- One of two uprights in a delivery robot. Together they carry its lidar and hold the foot of the actuator that lifts the bay's lid.
- Datum: the post's axis at the top of the pan's floor. The two axes are 60 mm apart across the robot.
- Foot: stands on a 1.5 mm shim, over a 6.6 mm hole on the axis.
- Head: carries a plate with its underside at 581 mm and a 6.6 mm hole on the axis.
- Rear: a bulkhead's face lies 10 mm behind the axis, with a slot 5.5 mm wide at 409 mm.
- Actuator: an 8 mm pin runs across the robot through both posts at 227 mm. The actuator's foot between them is 39.6 mm wide.
- Load: the actuator pushes or pulls 500 N, up to 6.5 degrees off vertical, shared by both posts.
- Damp air. 500 a year.

The bulkhead behind and the actuator's foot beside the post both want flat faces, 10 mm from the axis. That makes it a 20 mm square bar, and solid bar takes threads in its ends without inserts. I saw it from 6063-T6 to 579.5 mm, the height between shim and plate, and drill and tap it in a jig.

Each end has an M6 thread 16 mm deep. An M5 thread runs through from back to front at the bulkhead's slot, and a plain 8.1 mm hole takes the actuator's pin. Half of 500 N on that pin presses the hole with 250 / (8 × 20) = 1.6 MPa. The section left beside it, 238 mm², carries about 1 MPa, and the actuator's lean adds some 2 MPa of bending. Strength doesn't set the size here; the neighbours and the threads do.

CAD program (CadQuery, mm):

```python
"""Mast post. Its axis is Z, measured up from the ground: the top of the pan's floor is at Z = 123. X is forward."""

import cadquery as cq

PITCH = {3: 0.5, 4: 0.7, 5: 0.8, 6: 1, 8: 1.25, 10: 1.5}
MAST_THREAD = (6, 16)
WALL = 3
LIDAR_Z = 717
PIVOT_Z = 165
BRACKET_SOLE = -45
SHEET = 3
PAN_Z = PIVOT_Z + BRACKET_SOLE
FLOOR_Z = PAN_Z + SHEET
MAST_W = 20
MAST_TIE_Z = 532
MAST_SHIM = 1.5
LIDAR_PLATE_T = 10
MAST_FOOT = FLOOR_Z + MAST_SHIM
MAST_TOP = LIDAR_Z - WALL - LIDAR_PLATE_T
CLEVIS_D = 8
RAM_FOOT_Z = 350


def at_z(z):
    return cq.Workplane("XY", origin=(0, 0, z))


def tapped(z, d, depth, way=1):
    """Blind threads; the tap drill goes three pitches further."""
    thread = at_z(z).circle(d / 2).extrude(way * depth)
    drill = at_z(z).circle((d - PITCH[d]) / 2).extrude(way * (depth + 3 * PITCH[d]))
    return thread.union(drill)


tie_hole = cq.Workplane("YZ").center(0, MAST_TIE_Z).circle(5 / 2).extrude(MAST_W, both=True)
ram_hole = cq.Workplane("XZ").center(0, RAM_FOOT_Z).circle((CLEVIS_D + 0.1) / 2).extrude(MAST_W, both=True)

result = (
    at_z(MAST_FOOT)
    .rect(MAST_W, MAST_W)
    .extrude(MAST_TOP - MAST_FOOT)
    .cut(tapped(MAST_FOOT, *MAST_THREAD))
    .cut(tapped(MAST_TOP, *MAST_THREAD, -1))
    .cut(tie_hole)
    .cut(ram_hole)
)
```
